Every plug of our optical cable needs a type and serial label on its cover. The cover is nickel-plated metal with a recess for it, 14.5 × 32.5 mm, 0.15 mm deep, with 0.7 mm corner radii. That face slides into a close-fitting metal cage, so nothing may stand above it, and no edge or corner may catch and peel. The case can run at 70 °C for years. The label goes on last, after the plug has been tested, and must stay readable when the plug is pulled and refitted. There are two plugs to a cable, which makes 100,000 labels a year.

The recess sets the limits; the label has to sit inside it with some room for placing by hand or machine. At 14 × 32 mm it leaves 0.25 mm all round. At 0.1 mm thick it lies 0.05 mm below the cover's face, so the cage's walls pass over it without touching. The sprung shielding fingers at the cage's mouth can still dip into the recess and wipe the label each time the plug goes in or out, so the print has to stand rubbing.

I choose self-adhesive polyester. Paper would scuff and age at 70 °C. Type and serial are printed by thermal transfer with a resin ribbon made for polyester, since a wax print would rub off under the fingers. The outline is die cut from the roll with 0.5 mm corners, because a sharp corner is where peeling starts.

The part in OpenSCAD (millimetres):

```openscad
// Label.

$fn = 96;

LABEL = [14, 32];
LABEL_R = 0.5;
LABEL_T = 0.1;

linear_extrude(LABEL_T)
    offset(r = LABEL_R)
        square([LABEL[0] - 2 * LABEL_R, LABEL[1] - 2 * LABEL_R], center = true);
```
